A plate that has been turned over comes to rest on two stop bolts in front of a bridge. We need the part that holds one bolt, 40 a year. Datum: the bridge's underside at its front edge; x forward, z up, mm.

The bridge is 20 thick. M6 screws come down through it at x -11 and -41, 20 apart sideways. The stop bolt stands upright at x 54 with its face at z 9, level with the plate that lands on it. Its M14×1 thread runs from 6 to 27 below that face. A lock nut, 17 across flats and 4 high, must fit on the thread under the part and leave some height to set the bolt. Below the thread the bolt's body is up to 15 thick and goes on down to z -43, with a lead. So the nut goes on over the stop's face, and the bolt is then screwed in from below.

At worst one bolt takes 270 N. The position must not drift.

The arm lies under the bridge, so the plate can come down in front of the bridge and 9 mm above the arm. It is a bar of 119 × 36 × 20 mm in 6061, with four M6 threads right through.

At the bolt, a full 20 mm would reach 29 mm below the stop's face, past the end of the thread, and leave no place for the nut. So the last 26 mm are thinned from below to 6 mm. The nut then ends 19 mm below the face, and 8 mm of thread remain to raise the bolt. The step is 12 mm from the bolt's centre, which lets the nut turn.

The thin part is strong enough: 270 N × 12 mm over 36 × 6²/6 mm³ gives 15 MPa.

Outline, thinned tip and threads are all milled from the underside in one set-up. The arm is anodised.

CAD program (build123d, mm):

```python
"""Stop arm; x from its back end, z up from its underside. The brief's datum is at x 51, z 20 here."""

from collections import namedtuple
from build123d import *

DOWN = (0, 0, -1)
SUNK = (Align.CENTER, Align.CENTER, Align.MAX)
Thread = namedtuple("Thread", "pitch clearance head counterbore counterbore_depth key")  # ISO 4762, ISO 273
METRIC = {4: Thread(0.7, 4.5, 7, 8, 4.4, 3), 5: Thread(0.8, 5.5, 8.5, 9.5, 5.4, 4),
          6: Thread(1, 6.6, 10, 11, 6.5, 5), 8: Thread(1.25, 9, 13, 15, 8.6, 6)}
COUNTERSINK = 2.24  # ISO 10642, times the thread
RUN_OUT = 2  # pitches of core hole under a blind thread
REAM_STOCK, REAM_RUN_OUT = 0.2, 0.5  # a reamed hole's drill is so much smaller, and goes so much deeper
LEAD_IN, DOWEL_LEAD_IN, CORNER = 0.5, 0.3, 2
SLOT_PLAY, SLOT_TRAVEL = 0.03, 2  # a slot takes up the spacing of two dowels: it is so much wider than its dowel, and so much longer than wide
Holes = namedtuple("Holes", "kind d face points depth through pitch", defaults=(True, None))


def tapped(d, face, points, depth, through=False, pitch=None):
    return Holes("tapped", d, face, points, depth, through, pitch or METRIC[d].pitch)


def reamed(d, face, points, depth, through=False):
    return Holes("reamed", d, face, points, depth, through)


def at_z(z, points, dx=0, dy=0):
    return [(x + dx, y + dy, z) for x, y in points]


def grid(xs, ys):
    return [(x, y) for x in xs for y in ys]


def pair(pitch, middle=0):
    return (middle - pitch / 2, middle + pitch / 2)


PLUG_D = 14
SWITCH_PITCH = 1
ARM_L = 119
ARM_W = 36
ARM_T = 20
ARM_TIP = 26
ARM_TIP_T = 6
ARM_CHAMFER = 10
ARM_BOLTS, STOP_X = grid((10, 40), pair(20)), 105  # from an arm's back end
ARM_HOLES = [tapped(6, DOWN, at_z(0, ARM_BOLTS), ARM_T, through=True),
             tapped(PLUG_D, DOWN, [(STOP_X, 0, ARM_T - ARM_TIP_T)], ARM_TIP_T, through=True, pitch=SWITCH_PITCH)]


def block(xs, ys, zs, mode=Mode.ADD):
    with Locations((min(xs), min(ys), min(zs))):
        Box(*[abs(b - a) for a, b in (xs, ys, zs)], align=Align.MIN, mode=mode)


def lead_in(d, mouths, size=LEAD_IN):
    """Chamfers the mouths (point, outward direction) of a bore."""
    with Locations(*[Plane(point, z_dir=face) for point, face in mouths]):
        Cone(d / 2 - size, d / 2 + size, 2 * size, align=SUNK, mode=Mode.SUBTRACT)


def dowel_slot(holes):
    """The slot of a locating pair, with its lead-in."""
    first, second = map(Vector, holes.points)
    mouth = Plane(second, x_dir=first - second, z_dir=holes.face)
    for wider, depth, taper in ((0, holes.depth, 0), (2 * DOWEL_LEAD_IN, DOWEL_LEAD_IN, 45)):
        with BuildSketch(mouth) as slot:
            SlotCenterToCenter(SLOT_TRAVEL, holes.d + SLOT_PLAY + wider)
        extrude(slot.sketch, depth, dir=-mouth.z_dir, taper=taper, mode=Mode.SUBTRACT)


def drill(*groups):
    for holes in groups:
        if holes.kind == "located":
            dowel_slot(holes)
            holes = reamed(holes.d, holes.face, holes.points[:1], holes.depth)
        with Locations(*[Plane(point, z_dir=holes.face) for point in holes.points]):
            screwed = holes.kind in ("counterbored", "countersunk")
            Cylinder((METRIC[holes.d].clearance if screwed else holes.d) / 2, holes.depth, align=SUNK, mode=Mode.SUBTRACT)
            if holes.kind == "counterbored":
                Cylinder(METRIC[holes.d].counterbore / 2, METRIC[holes.d].counterbore_depth, align=SUNK, mode=Mode.SUBTRACT)
            if holes.kind == "countersunk":
                Cone(holes.d / 2, COUNTERSINK * holes.d / 2, (COUNTERSINK - 1) * holes.d / 2, align=SUNK, mode=Mode.SUBTRACT)
            if holes.kind == "tapped" and not holes.through:
                Cylinder((holes.d - holes.pitch) / 2, holes.depth + RUN_OUT * holes.pitch, align=SUNK, mode=Mode.SUBTRACT)
            if holes.kind == "reamed" and not holes.through:
                Cylinder((holes.d - REAM_STOCK) / 2, holes.depth + REAM_RUN_OUT, align=SUNK, mode=Mode.SUBTRACT)
        if holes.kind == "reamed":
            lead_in(holes.d, [(point, holes.face) for point in holes.points], DOWEL_LEAD_IN)


def flat_bar(length, width, thickness, holes, front=CORNER, back=CORNER):
    """A plate from x = 0, with chamfered corners and its holes."""
    with BuildPart() as bar:
        with BuildSketch() as plan:
            Rectangle(length, width, align=(Align.MIN, Align.CENTER))
            chamfer(plan.vertices().group_by(Axis.X)[-1], front)
            chamfer(plan.vertices().group_by(Axis.X)[0], back)
        extrude(amount=thickness)
        drill(*holes)
    return bar.part


with BuildPart() as arm:
    add(flat_bar(ARM_L, ARM_W, ARM_T, ARM_HOLES, front=ARM_CHAMFER))
    block((ARM_L - ARM_TIP, ARM_L), pair(ARM_W), (0, ARM_T - ARM_TIP_T), Mode.SUBTRACT)

result = arm.part
```
